Casing behind the bays of a benchtop acid machine; it also carries two hoods. Datum: x from the middle, y back from the plinth's front, z up from the bench.

- Drops over gear reaching x ±220.4, y 288.5, z 304. Stands on a floor at z 50, whose 1.5 mm side sheets, outer faces at x ±220.4, rise to z 68 and run through the front wall's line to y 290.
- Front face y 205, (x,z). Hinge lugs, M4: x −210, −6, 46, 212, at z 276 and 297.5; 100 N on an open hood puts 29 N m into its two lugs. Visor, M3: (−188,298), (−28,298). Grommets, 16 mm: (−160,280), (−56,280). Studs, 5.4 mm: (−148,60), (−8,60), (22,107), (38,107).
- A 16 mm arm moves at x 129, z 186 to 261, with a tube 6 mm under it; its guard takes 2.9 mm screws at x 113, 145, z 177.5, 261.5.
- Plate and pipes pass at x 50 to 211, below z 112.
- Both sides, (y,z), M3: (225,60), (270,60), (277,125), (277,225).
- Left side: 14 mm sleeves (220,78), (220,180); M4 bracket (252,125), (252,225).
- Warm gear inside. 60 yearly.

The hinge load settles the sheet. Each lug passes about 15 N m through screws 21.5 mm apart, a pair of some 680 N, so I use 2 mm 304. It is laser-cut, folded and passivated.

Wall, roof and both sides are one piece, open behind and below. It can be lowered over finished works, and the sides and roof stiffen the wall against the hoods. The lower front corners are notched where the floor's side sheets pass.

The arm gets a 20 x 90 mm slot from z 175 to 265, which also clears the tube under it. A notch 161 mm wide runs up to z 112 for the plate and pipes. In the roof, 48 slots of 3 x 16 mm let warm air out. The left side takes clinch nuts for the bracket, so its screws go in from outside.

CAD program (build123d, mm):

```python
"""Rear housing, built with x = 0 at its middle. The constants' x places count from the machine's left end, where that middle is MAIN_X; GUARD_SCREWS count from ETCH_X."""

import math
from build123d import *

T, WALL_T = 1.5, 2  # stainless sheet: of the casing parts round this housing, and of the whole housing
WALL_OUT = WALL_T - T  # so the housing's sides stand out by this
FOLD = 2 * T  # outer radius of a bend in the 1.5 sheet; this housing's own bends are 4 outside and 2 inside
SEAM = 0.5  # between two flanges at a corner
CLEAR = {3: 3.4, 4: 4.5, 5: 5.5, 6: 6.6, 8: 9}
CLINCH_HOLE = {3: 4.2, 4: 5.4}
GROMMET_HOLE = 16
WASTE_X = 71
MAIN_X = 372
MAIN_HALF = 222
ACID_X, ETCH_X = 264, 501  # middles of the two hoods of the main unit
FOOT_H, POST_H = 12, 35
FLOOR_Z = FOOT_H + T
PAN_Z = FLOOR_Z + POST_H
PAN_TOP = PAN_Z + T
PAN_SIDE_Z = 68
WALL_Y, TOP_Z = 205, 308
MAIN_REAR, WASTE_REAR = 290, 235
VENT_X, VENT_Y, VENT_W, VENT_L, VENT_PITCH, VENTS = 326, 272, 3, 16, 6, 48
SIDE_SCREW_Z = 60
HOUSING_SCREW_Y = (225, 270)
COVER_SCREW_Z = (125, 225)
COVER_SCREW_IN = 13
DECK_HOOKS = {"acid": [(ACID_X - 40, 60), (ACID_X + 100, 60)], "etch": [(394, 107), (410, 107)]}  # x, z of the keyhole studs that these decks drop onto
HOOK_HOLE = 5.4
VISOR_SCREW_Z = 298
VISOR_SCREW_IN = 18
TIE_CORNER = (MAIN_X - MAIN_HALF - WALL_OUT, WASTE_REAR)
TIE_SCREW_Y = 252
WALL_NOTCH_X, WALL_NOTCH_Z = (422, 583), 112  # way for the support plate, the head's lines and the conduit
LINK_Y = 220
LINK_ACID_Z = 78
LINK_LEAD_Z = 180
LINK_HOLE = 14.4
SIDE_PANE = 4
HOODS = {"waste": (WASTE_X, 64), "acid": (ACID_X, 111), "etch": (ETCH_X, 78)}  # middle, half width
PIVOT_Z = 291
LUG_T = 8
LUG_SCREWS = (6.5, -15)
FRICTION_T = 1
VISOR_HALF = {bay: HOODS[bay][1] - SIDE_PANE - FRICTION_T - LUG_T for bay in ("waste", "acid")}
BOTTLE_PITCH = 104
ACID_BOTTLES = [ACID_X - BOTTLE_PITCH / 2, ACID_X + BOTTLE_PITCH / 2]
TUBE_Z = 280
GUARD_Z = 219.5
SLOT_W = 18
SLOT_H = 88
SLOT_Z = 220
GUARD_SCREWS = [(x, z) for x in (-16, 16) for z in (-42, 42)]
LOW = (Align.CENTER, Align.CENTER, Align.MIN)
HIGH = (Align.CENTER, Align.CENTER, Align.MAX)
RIGHT = (1, 0, 0)


def lug_places(bay):
    """x of the middle of a hood's two lugs: inside the bottle hoods, outside the etch hood."""
    middle, half = HOODS[bay]
    reach = half + FRICTION_T + LUG_T / 2 if bay == "etch" else half - SIDE_PANE - FRICTION_T - LUG_T / 2
    return [middle - reach, middle + reach]


def visor_screws(bay):
    return [(HOODS[bay][0] + side * (VISOR_HALF[bay] - VISOR_SCREW_IN), VISOR_SCREW_Z) for side in (-1, 1)]


def lug_screws(bay):
    return [(x, PIVOT_Z + z) for x in lug_places(bay) for z in LUG_SCREWS]


def shifted(points, x=0, y=0):
    return [(a + x, b + y) for a, b in points]


def upright(y):
    """The plane at depth y, with x to the right and its own y upward; it looks to the front."""
    return Plane.XZ.offset(-y)


def sideways(x):
    """The plane at x, with its own x to the rear and its own y upward; it looks to the right."""
    return Plane.YZ.offset(x)


def outline(points, radius=0):
    with BuildSketch(mode=Mode.PRIVATE) as sketch:
        with BuildLine():
            Polyline(*points, close=True)
        make_face()
        if radius:
            fillet(sketch.vertices(), radius)
    return sketch.sketch


def pierce(plane, d, points, depth=WALL_T):
    """Round holes through a sheet whose one face lies in the plane."""
    with Locations(plane), Locations(*points):
        Cylinder(d / 2, 2 * depth + 0.2, mode=Mode.SUBTRACT)


def window(plane, w, h, r, points):
    with BuildSketch(plane, mode=Mode.PRIVATE) as cut, Locations(*points):
        RectangleRounded(w, h, r) if 2 * r < min(w, h) else SlotOverall(max(w, h), min(w, h), rotation=90 * (h > w))
    extrude(cut.sketch, amount=WALL_T + 0.1, both=True, mode=Mode.SUBTRACT)


def fold(profile, base, half, cheek, t=T, ends=(-1, 1)):
    """Folded sheet, even about x = 0. Its outer face runs through the (y, z) corners of profile; leg number base carries
    a side flange at each of the ends, cut to the (y, z) outline cheek."""
    corners, across, radius = [Vector(0, *p) for p in profile], Vector(RIGHT), 2 * t
    ways = [(b - a).normalized() for a, b in zip(corners, corners[1:])]
    flange = sideways(0) * outline(cheek)
    side = math.copysign(1, across.cross(ways[base]).dot(flange.face().center() - corners[base]))
    inward = [across.cross(way) * side for way in ways]
    angles = [a.get_angle(b) for a, b in zip(ways, ways[1:])]
    setback = [0, *(radius * math.tan(math.radians(a / 2)) for a in angles), 0]
    for k, (way, normal) in enumerate(zip(ways, inward)):
        start, length = corners[k] + way * setback[k], (corners[k + 1] - corners[k]).length - setback[k] - setback[k + 1]
        width = 2 * (half - radius if k == base else half)
        with Locations(Plane(start + way * length / 2, RIGHT, normal)):
            Box(width, length, t, align=LOW)
        if k:
            revolve(Plane(start + normal * t / 2, RIGHT, way) * Face.make_rect(2 * (half - radius), t), Axis(start + normal * radius, across * -side), angles[k - 1])
        flange -= Plane(start, way, RIGHT) * Face.make_rect(2000, 2 * (radius if k == base else t + SEAM))
        if k == base:
            root, root_length = start, length
    way, normal = ways[base], inward[base]
    along = [(Vector(v) - root).dot(way) for v in flange.vertices() if abs((Vector(v) - root).dot(normal) - radius) < 1e-4]
    first, last = max(min(along), 0), min(max(along), root_length)
    for end in ends:
        edge = root + way * (first + last) / 2 + across * end * (half - radius)
        revolve(Plane(edge + normal * t / 2, way, RIGHT) * Face.make_rect(last - first, t), Axis(edge + normal * radius, (across * end).cross(normal)), 90)
        extrude(flange.moved(Pos(end * half, 0, 0)), amount=t, dir=(-end, 0, 0))


def rectangle(y0, y1, z0, z1):
    return [(y0, z0), (y1, z0), (y1, z1), (y0, z1)]


def clear_lips(half, y, sides=(-1, 1), deep=FOLD):
    """Notches a wall's lower corners where the pan's sides pass."""
    with Locations(*[(side * half, y, PAN_SIDE_Z + 1) for side in sides]):
        Box(2 * (FOLD + 3), deep, PAN_SIDE_Z, align=HIGH, mode=Mode.SUBTRACT)


def housing(middle, half, rear, side_screws, cover_sides, bays, bottles):
    """Wall, roof and sides in one, open behind."""
    wall, half = upright(WALL_Y), half + WALL_OUT
    fold([(WALL_Y, PAN_TOP), (WALL_Y, TOP_Z), (rear, TOP_Z)], 0, half, rectangle(WALL_Y, rear, PAN_TOP, TOP_Z), WALL_T)
    clear_lips(half, WALL_Y + WALL_T, deep=2 * WALL_T)
    pierce(wall, GROMMET_HOLE, [(x - middle, TUBE_Z) for x in bottles])
    for bay in bays:
        pierce(wall, CLEAR[4], shifted(lug_screws(bay), -middle))
        if bay in VISOR_HALF:
            pierce(wall, CLEAR[3], shifted(visor_screws(bay), -middle))
    for side in (-1, 1):
        pierce(sideways(side * half), CLEAR[3], [(y, SIDE_SCREW_Z) for y in side_screws] + [(rear - COVER_SCREW_IN, z) for z in COVER_SCREW_Z if side in cover_sides])


wall, x = upright(WALL_Y), ETCH_X - MAIN_X
with BuildPart() as part:
    housing(MAIN_X, MAIN_HALF, MAIN_REAR, HOUSING_SCREW_Y, (-1, 1), ("acid", "etch"), ACID_BOTTLES)
    pierce(wall, HOOK_HOLE, shifted(DECK_HOOKS["acid"] + DECK_HOOKS["etch"], -MAIN_X))
    window(wall, SLOT_W + 2, SLOT_H + 2, 2, [(x, SLOT_Z)])
    pierce(wall, CLEAR[3], shifted(GUARD_SCREWS, x, GUARD_Z))
    pierce(sideways(TIE_CORNER[0] - MAIN_X), CLINCH_HOLE[4], [(TIE_SCREW_Y, z) for z in COVER_SCREW_Z])
    pierce(sideways(TIE_CORNER[0] - MAIN_X), LINK_HOLE, [(LINK_Y, LINK_ACID_Z), (LINK_Y, LINK_LEAD_Z)])
    window(wall, WALL_NOTCH_X[1] - WALL_NOTCH_X[0], 2 * (WALL_NOTCH_Z - PAN_TOP), 3, [(sum(WALL_NOTCH_X) / 2 - MAIN_X, PAN_TOP)])
    window(Plane.XY.offset(TOP_Z), VENT_W, VENT_L, VENT_W / 2, [(VENT_X - MAIN_X + (k - (VENTS - 1) / 2) * VENT_PITCH, VENT_Y) for k in range(VENTS)])

result = part.part
```
